Last gear and output of a micro servo, in one piece. Heights are from the wheel's underside, angles from the driving pinion.

The pinion has 9 teeth, module 0.35, 25 degrees, shift 0.3, tip 4.02 mm, on 6.2 mm centres, from -0.25 to 4.2; we need 2.89:1. A steel sensor shaft, 1.3 mm with a flat leaving 1.0 from height 1.4, ends at 4.0. It must turn with the gear and come apart by hand. Another gear ends 0.15 below the wheel.

The cover's roof is at 5.4, with a 5.08 mm bore up to 6.4. Stop blocks hang to 4.4 at radius 3 to 5.9, their far edges at ±59.2 degrees. They must stop the gear at ±100 degrees.

Arms have a 20-tooth socket, 4.8 mm across and 3.5 deep, and a 2 mm tapping screw. Stall is 260 N mm, with 26 N at the arm. Arms go on with 30 N. Build 300,000 a year.

Acetal is moulded here because wheel, journal, stop and spline then come out of one shot, and it runs well in a plain bore. The ratio gives 26 teeth. The wheel uses the full 4.2 mm of height, since the mesh carries 260 / 4.6 = 56 N. It is cored 2.1 mm deep from below to even out the section.

Only part of the rim ever meets the pinion. On the far side a lug fills three gaps and rises to 5.25 mm, where it overlaps the stop blocks by 0.85 mm. The gate is sunk beneath it.

The journal is 5.0 mm, with a 5.8 mm collar under the roof. In the shaft's seat only three crush ribs are tight, by 0.08 mm in all, so a thumb can push the gear home. The seat's floor lands on the shaft's end and keeps the gear off its neighbour below.

The spline is 3.5 mm long, with a 1.6 mm hole for the arm's screw.

The model, in CadQuery:

```python
"""Output gear."""

import math
import cadquery as cq

SEAT_FIT = 0.02  # on the diameter of a push fit
LEAD_IN, MOUTH = 0.2, 0.3  # chamfers, and the depth of a bore's lead-in
FLOOR_R = 0.3
CENTRES = 6.2
MOTOR_CENTRES = 5.7
TOWER_TOP = 25.6
TOWER_ROOF = TOWER_TOP - 0.7
DECK = 14.9


class Stage:
    def __init__(self, module, pinion, wheel, centres, face, pressure, shift, pinion_d, wheel_d, backlash):
        self.module, self.pinion, self.wheel = module, pinion, wheel
        self.centres, self.face, self.pressure, self.shift = centres, face, pressure, shift
        self.pinion_d, self.wheel_d, self.backlash = pinion_d, wheel_d, backlash


STAGE_1 = Stage(0.2, 8, 49, MOTOR_CENTRES, 0.8, 20, 0.8, 2.2, 10, 0.05)
STAGE_2 = Stage(0.25, 11, 39, CENTRES, 0.9, 25, 0.2, 3.34, 9.96, 0.04)
STAGE_3 = Stage(0.3, 10, 31, CENTRES, 2, 25, 0.3, 3.74, 9.76, 0.04)
STAGE_4 = Stage(0.35, 9, 26, CENTRES, 4.2, 25, 0.3, 4.02, 9.72, 0.03)
TIP_ROOM, ROOT_H = 0.06, 0.12  # under the mating tips, and the least height of a round root
END_PLAY = 0.15  # of each stack
WHEEL_GAP = 0.25
CRUSH_H, CRUSH_R, CRUSH_PITCH = 0.05, 0.15, 0.6  # ribs in the sensor shaft's seat
GEAR_A_Z = DECK + END_PLAY
GEAR_B_Z = GEAR_A_Z + STAGE_1.face + WHEEL_GAP
GEAR_C_Z = GEAR_B_Z + STAGE_2.face + WHEEL_GAP
OUTPUT_Z = GEAR_C_Z + STAGE_3.face + WHEEL_GAP
OUTPUT_HUB_D = 3.4
RIM_T = 0.9
WELL_D, WELL_DEPTH = 1.2, 0.3  # sunk round each gear's pin gate
GATE_OUTPUT_R = 4
SPLINE_D, SPLINE_ROOT_D, SPLINE_TEETH = 4.8, 4.4, 20
SPLINE_GAP, SPLINE_FLANK = 0.75, 52  # each groove's cutting form: width and degrees
SPLINE_TIP, SPLINE_L, SPLINE_CHAMFER = 29.6, 3.5, 0.35
ARM_HOLE_D, ARM_HOLE_DEPTH = 1.6, 4.6
JOURNAL_D = 5
COLLAR_D = 5.8
LUG_ARC = 3 * 360 / STAGE_4.wheel  # degrees: the lug fills three gaps that never mesh
POT_SHAFT_D = 1.3
POT_FLAT = 1
POT_SEAT_DEPTH, POT_PILOT = 4, 1.6  # in the output gear, and its round part; the gear stops on the shaft's end


def level(z):
    return cq.Workplane("XY", origin=(0, 0, z))


def polar(radius, angle):
    return radius * math.cos(math.radians(angle)), radius * math.sin(math.radians(angle))


def sector(inner, outer, start, end):
    """Part of a ring, from one angle to the other."""
    mid = (start + end) / 2
    return (
        level(0)
        .moveTo(*polar(outer, start))
        .threePointArc(polar(outer, mid), polar(outer, end))
        .lineTo(*polar(inner, end))
        .threePointArc(polar(inner, mid), polar(inner, start))
        .close()
    )


def involute(angle):
    return math.tan(angle) - angle


def toothed(stage, teeth, shift, tip, root, toward):
    """A spur gear's outline with round roots, and with one tooth pointing at the angle toward."""
    pressure = math.radians(stage.pressure)
    pitch_d = stage.module * teeth
    base = pitch_d / 2 * math.cos(pressure)
    foot = max(base, root + ROOT_H)
    middle = (foot + tip) / 2
    step = 360 / teeth

    def half(r):
        """Half a tooth's thickness at that radius, in degrees."""
        at_pitch = (math.pi / 2 + 2 * shift * math.tan(pressure)) / teeth - stage.backlash / 2 / pitch_d
        return math.degrees(at_pitch + involute(pressure) - involute(math.acos(min(base / r, 1))))

    outline = level(0).moveTo(*polar(foot, toward - half(foot)))
    for mid in (toward + k * step for k in range(teeth)):
        outline = (
            outline
            .threePointArc(polar(middle, mid - half(middle)), polar(tip, mid - half(tip)))
            .threePointArc(polar(tip, mid), polar(tip, mid + half(tip)))
            .threePointArc(polar(middle, mid + half(middle)), polar(foot, mid + half(foot)))
            .threePointArc(polar(root, mid + step / 2), polar(foot, mid + step - half(foot)))
        )
    return outline.close()


def root_radius(stage, mate_d):
    return stage.centres - mate_d / 2 - TIP_ROOM


def wheel_outline(stage, toward):
    """A gap points at the mating pinion."""
    teeth, pressure = stage.pinion + stage.wheel, math.radians(stage.pressure)
    working = math.acos(stage.module * teeth / 2 * math.cos(pressure) / stage.centres)
    shift = (involute(working) - involute(pressure)) * teeth / (2 * math.tan(pressure)) - stage.shift
    return toothed(stage, stage.wheel, shift, stage.wheel_d / 2, root_radius(stage, stage.pinion_d), toward + 180 / stage.wheel)


def rim_radius(stage):
    """The inside of a wheel's toothed rim."""
    return root_radius(stage, stage.pinion_d) - RIM_T


def gate_well(radius):
    """The pin gate tears off on the floor of this well, so that its scar lies inside the gear's underside."""
    return cq.Workplane(obj=cq.Solid.makeCone(WELL_D / 2, WELL_D / 2 - WELL_DEPTH / 2, WELL_DEPTH, cq.Vector(-radius, 0, 0)))


def flatted(d, across):
    """The section of the sensor shaft's driving end."""
    return cq.Sketch().circle(d / 2).push([(across, 0)]).rect(d, d, mode="s").reset()


face, tip = STAGE_4.face, SPLINE_TIP - OUTPUT_Z
collar = TOWER_ROOF - END_PLAY - OUTPUT_Z
lug = (180 - LUG_ARC / 2, 180 + LUG_ARC / 2)

spline = level(tip - SPLINE_L).circle(SPLINE_D / 2).extrude(SPLINE_L)
groove_h = SPLINE_D - SPLINE_ROOT_D
groove_floor = SPLINE_GAP - 2 * groove_h / math.tan(math.radians(SPLINE_FLANK))
groove = (
    level(tip - SPLINE_L)
    .polyline([
        (SPLINE_ROOT_D / 2, -groove_floor / 2),
        (SPLINE_ROOT_D / 2 + groove_h, -SPLINE_GAP / 2),
        (SPLINE_ROOT_D / 2 + groove_h, SPLINE_GAP / 2),
        (SPLINE_ROOT_D / 2, groove_floor / 2),
    ])
    .close()
    .extrude(SPLINE_L)
)
for k in range(SPLINE_TEETH):
    spline = spline.cut(groove.rotate((0, 0, 0), (0, 0, 1), k * 360 / SPLINE_TEETH))
spline = spline.cut(
    cq.Workplane("XZ")
    .polyline([
        (SPLINE_D / 2 - SPLINE_CHAMFER, tip),
        (SPLINE_D / 2 + SPLINE_CHAMFER, tip - 3 * SPLINE_CHAMFER),
        (SPLINE_D / 2 + SPLINE_CHAMFER, tip),
    ])
    .close()
    .revolve(360, (0, 0, 0), (0, 1, 0))
)

# Wheel, cored from below, thrust collar and stop lug
core = (
    level(0)
    .circle(rim_radius(STAGE_4))
    .circle(OUTPUT_HUB_D / 2)
    .extrude(face / 2)
    .faces(">Z")
    .edges()
    .fillet(FLOOR_R)
)
gear = (
    wheel_outline(STAGE_4, 0)
    .extrude(face)
    .union(sector(JOURNAL_D / 2, STAGE_4.wheel_d / 2, *lug).extrude(collar))
    .cut(core)
    .cut(gate_well(GATE_OUTPUT_R))
    .union(level(face).circle(COLLAR_D / 2).extrude(collar - face))
    .union(level(face).circle(JOURNAL_D / 2).extrude(tip - SPLINE_L - face))
    .union(spline)
    .faces(">Z")
    .workplane(origin=(0, 0, tip))
    .cskHole(ARM_HOLE_D, ARM_HOLE_D + 2 * LEAD_IN, 90, ARM_HOLE_DEPTH)
)

# Seat of the sensor shaft: only three crush ribs are tight, two on the flat and one opposite, so that a thumb
# pushes the gear home with about 17 N; its floor stops it and leaves gear B its end play
bore = (POT_SHAFT_D + SEAT_FIT) / 2
flat = POT_FLAT + SEAT_FIT - bore
ribs = [(CRUSH_H - CRUSH_R - bore, 0), *((flat - CRUSH_H + CRUSH_R, side * CRUSH_PITCH / 2) for side in (-1, 1))]
seat = flatted(2 * bore, POT_FLAT + SEAT_FIT).push(ribs).circle(CRUSH_R, mode="s").reset()
gear = (
    gear
    .cut(level(0).circle(bore).extrude(POT_PILOT))
    .cut(level(POT_PILOT).placeSketch(seat).extrude(POT_SEAT_DEPTH - POT_PILOT))
    .cut(cq.Workplane(obj=cq.Solid.makeCone(bore + LEAD_IN / 2, bore, MOUTH)))
)

result = gear
```
